This leg holds up the right end of a hand-pushed measuring bridge. Datum: the leg's outer side x 0 (inward negative), the beam's front face y 0, the bench z 0.

The beam, 60 mm deep, sits on it at z 799 with M8 bolts at x -40 and -17, y 18 and 42, a 6 mm dowel at (-58, 18) and a 12 mm hose passage at (-58, 42). At the bottom it reaches round a flat rail, faces z 92 and 122, edge x -120. Air pads bear there at x -154, y 45: 56 mm across above, 450 N; 40 mm below, sprung to 100 N. They swivel on M10 x 1 screws, with lock nuts seated 26 mm from the rail. The walls must stay 14 mm off the rail, and 16 mm behind the lower pad's disc springs, which are 12.5 mm across. The table's edge is at x -124, z 190 to 265. A rubber stop, 25 mm across, hits the inner side, x -76, at y 30, z 779 with about 1,000 N. Hoses run down inside. 300 a year; keep it light.

A leg that is pushed by hand should be hollow, and its jaw, column and head want to be one piece. That makes it a sand casting in A356, stress-relieved before milling.

It is a channel open to the back, so the sand leaves without a closed core and the hoses can be laid in from behind. The front wall is 8 mm. The side walls are 10 mm at the front and thin towards the back through the draft. Depth grows from 66 mm at the beam to 104 mm at the foot.

The head is solid for 27 mm under the beam. It takes the M8 threads, and most of the rubber stop's face lands on it. The jaw passes under the table with 12 mm to spare, and its throat clears the rail's edge by 8 mm. Slots milled from behind give the lock nuts flat seats and leave about 11 mm of wall for the upper screw and 10 mm for the lower. Five bosses along the open back take a cover.

The part in FreeCAD (millimetres):

```python
"""Right leg."""

import FreeCAD as App
import Part
from FreeCAD import Vector
from math import atan2, cos, radians, sin, sqrt, tan

X, Y, Z = Vector(1, 0, 0), Vector(0, 1, 0), Vector(0, 0, 1)
SIDES = (-1, 1)
PITCH = {4: 0.7}
TIGHT = 0.02  # a dowel's hole is reamed so much under
POINT = 59  # half the angle of a drill's point
DRAFT = 1
POCKET_DRAFT = 1.5
STOCK = 4  # on cast faces that are milled


def slope(angle):
    return tan(radians(angle))


def hole(at, along, d, depth, kind="drill", through=False):
    """The tool for a hole from at; a blind one is tapped or reamed to depth and drilled on to a point."""
    r = d / 2
    if through:
        return Part.makeCylinder(r, depth + 2.5, at - along, along)
    if kind == "tap":
        core, drilled = r - PITCH[d] / 2, depth + 3 * PITCH[d]
    else:
        core, drilled = r - 0.04, depth + 1
    wide = Part.makeCylinder(r, depth + 1, at - along, along)
    narrow = Part.makeCylinder(core, drilled - depth, at + along * depth, along)
    point = Part.makeCone(core, 0, core / slope(POINT), at + along * drilled, along)
    return wide.multiFuse([narrow, point]).removeSplitter()


BEAM_Z = 799
BEAM_D = 60
PORT_Z = 4
PAD_WALL, NUT_SEAT = 14, 26  # heights over the way
DISC_WALL = 16
PAD_SCREW_D = 10

SUPPORT_Z = 92
SUPPORT_T = 30
LEG_WALL = 8
LEG_HEAD_Z = 772
RIGHT_W, RIGHT_Z, TOE_TOP, KNEE, RIGHT_PARTING, RIGHT_DEPTHS = 76, 28, 178, (10, 140), 5, (104, 66)
JAW_TIP, JAW_ROOT, THROAT, JAW_PAD = -174, -128, -112, Vector(-154, 45, SUPPORT_Z)
JAW_HIGH, JAW_LOW = SUPPORT_Z + SUPPORT_T + PAD_WALL, SUPPORT_Z - DISC_WALL + (JAW_PAD.y - RIGHT_PARTING) * slope(DRAFT)
RIGHT_FRONT = [(0, BEAM_Z + STOCK, 6), (-RIGHT_W, BEAM_Z + STOCK, 6), (-RIGHT_W, TOE_TOP, 16), (JAW_ROOT, TOE_TOP, 8), (JAW_ROOT - 8, JAW_HIGH + 15, 5),
               (JAW_TIP, JAW_HIGH + 15, 6), (JAW_TIP, JAW_HIGH, 6), (THROAT, JAW_HIGH, 5), (THROAT, JAW_LOW, 5), (JAW_TIP, JAW_LOW, 6), (JAW_TIP, JAW_LOW - 15, 6),
               (JAW_ROOT - 8, JAW_LOW - 15, 5), (JAW_ROOT, RIGHT_Z, 8), (-26, RIGHT_Z, 10), (*KNEE, 30), (0, 690, 300)]
RIGHT_ROOM = [(-10, LEG_HEAD_Z, 6), (10 - RIGHT_W, LEG_HEAD_Z, 6), (10 - RIGHT_W, TOE_TOP - 10, 26), (THROAT + 10, TOE_TOP - 10, 6),
              (THROAT + 10, RIGHT_Z + 10, 6), (-33, RIGHT_Z + 10, 6), (KNEE[0] - 10, KNEE[1], 20), (-10, 690, 290)]
RIGHT_LEAN = atan2(RIGHT_DEPTHS[0] - RIGHT_DEPTHS[1], BEAM_Z - RIGHT_Z)
RIGHT_BACK = Vector(0, cos(RIGHT_LEAN), sin(RIGHT_LEAN))  # normal of the leaning back
RIGHT_COVER_HOLES = [Vector(-34, RIGHT_DEPTHS[0], RIGHT_Z) + Vector(0, -sin(RIGHT_LEAN), cos(RIGHT_LEAN)) * (66 + 160 * k) for k in range(5)]
RIGHT_RIGID = (JAW_PAD + Z * SUPPORT_T, Z, PAD_WALL)  # place, normal and wall of a pad
RIGHT_SPRUNG = (JAW_PAD, -Z, DISC_WALL)
JAW_SEAT = (-143, 28, 9)  # the cut for a lock nut: x of its round end's centre, y where it ends, and its radius
RIGHT_BOLTS = [hole(Vector(x, BEAM_D / 2 + 12 * s, BEAM_Z), -Z, 8, BEAM_Z - LEG_HEAD_Z, "tap", True) for x in (-40, -17) for s in SIDES]
RIGHT_DOWEL = hole(Vector(-58, 18, BEAM_Z), -Z, 6 - TIGHT, 12, "ream")
RIGHT_PASSAGE = hole(Vector(-58, 42, BEAM_Z), -Z, 12, BEAM_Z - LEG_HEAD_Z, through=True)
RIGHT_DRILLED = [*RIGHT_BOLTS, RIGHT_DOWEL, RIGHT_PASSAGE,
                 *[hole(at + normal * NUT_SEAT, -normal, PAD_SCREW_D, NUT_SEAT - wall, "tap", True) for at, normal, wall in (RIGHT_RIGID, RIGHT_SPRUNG)],
                 *[hole(at, -RIGHT_BACK, 4, 9, "tap") for at in RIGHT_COVER_HOLES],
                 *[hole(at + normal * PORT_Z + X * (THROAT - JAW_PAD.x), X, 8, 11, through=True) for at, normal, wall in (RIGHT_RIGID, RIGHT_SPRUNG)]]


def outline(corners, y, inset=0):
    """A wire at y through counterclockwise corners (x, z) or (x, z, fillet radius), moved inward by inset."""
    points = [Vector(c[0], y, c[1]) for c in corners]
    bends = []
    for i, corner in enumerate(corners):
        before = (points[i] - points[i - 1]).normalize()
        after = (points[(i + 1) % len(points)] - points[i]).normalize()
        straight = 1 + before.dot(after)
        p = points[i] + (before.cross(Y) + after.cross(Y)) * (inset / straight)
        if len(corner) > 2:
            turn = before.cross(Y).dot(after)  # positive at a convex corner
            r = corner[2] - (inset if turn > 0 else -inset)
            reach = r * abs(turn) / straight
            middle = p + (after - before).normalize() * (r * (sqrt(2 / straight) - 1))
            bends.append((p - before * reach, middle, p + after * reach))
        else:
            bends.append((p,))
    edges = []
    for bend, following in zip(bends, bends[1:] + bends[:1]):
        if len(bend) > 1:
            edges.append(Part.Arc(*bend).toShape())
        edges.append(Part.LineSegment(bend[-1], following[0]).toShape())
    return Part.Wire(edges)


def tapered(corners, y0, y1, draft):
    """A solid from the outline at y0 to y1, which narrows by draft."""
    return Part.makeLoft([outline(corners, y0), outline(corners, y1, abs(y1 - y0) * slope(draft))], True, True)


def rectangle(u0, u1, v0, v1):
    return [(u0, v0), (u1, v0), (u1, v1), (u0, v1)]


def edges_at(shape, y):
    return [e for e in shape.Edges if abs(e.CenterOfMass.y - y) < 0.01]


def boss(at, along, d, height, draft=POCKET_DRAFT):
    """A cast boss of diameter d at its face, which widens along its height."""
    return Part.makeCone(d / 2, d / 2 + height * slope(draft), height, at, along)


def right_leg_casting():
    """A ribbed channel, open to the back, that ends in a jaw round the support rail."""
    front, back = [tapered(RIGHT_FRONT, RIGHT_PARTING, y, DRAFT) for y in (0, RIGHT_DEPTHS[0] + 2)]
    casting = front.fuse(back).removeSplitter()
    casting = casting.makeFillet(3, edges_at(casting, 0))
    pocket = tapered(RIGHT_ROOM, LEG_WALL, LEG_WALL + RIGHT_DEPTHS[0], -POCKET_DRAFT)
    pocket = pocket.makeFillet(3, edges_at(pocket, LEG_WALL))
    casting = casting.cut(pocket)
    ribs = []
    for at in RIGHT_COVER_HOLES:
        ribs.append(boss(at + Y * 2, -Y, 12, at.y - 2))
        left, right = (THROAT + 6, -12) if at.z < TOE_TOP else (6 - RIGHT_W, KNEE[0] * max(0, 1 - at.z / 690) - 4)
        ribs.append(tapered(rectangle(left, right, at.z - 4, at.z + 4), 6, 32, POCKET_DRAFT))
    return casting.multiFuse(ribs).removeSplitter()


# The back and the head are milled
foot_y = RIGHT_DEPTHS[0] + RIGHT_Z * tan(RIGHT_LEAN)
milled = Part.makePolygon([Vector(-200, y, z) for y, z in ((-10, 0), (foot_y, 0), (RIGHT_DEPTHS[1], BEAM_Z), (-10, BEAM_Z), (-10, 0))])
leg = right_leg_casting().common(Part.Face(milled).extrude(X * 300))

end, depth, r = JAW_SEAT
seats = []
for at, normal, wall in (RIGHT_RIGID, RIGHT_SPRUNG):  # seats of the lock nuts
    z = (at + normal * (NUT_SEAT + r)).z
    low, high = Vector(end, depth, z - r), Vector(end, depth, z + r)
    slot = Part.Wire([
        Part.Arc(low, Vector(end + r, depth, z), high).toShape(),
        Part.LineSegment(high, high - X * 50).toShape(),
        Part.LineSegment(high - X * 50, low - X * 50).toShape(),
        Part.LineSegment(low - X * 50, low).toShape(),
    ])
    seats.append(Part.Face(slot).extrude(Y * RIGHT_DEPTHS[0]))
leg = leg.cut(seats)
leg = leg.cut(RIGHT_DRILLED)

result = leg.removeSplitter()
Part.show(result)
```
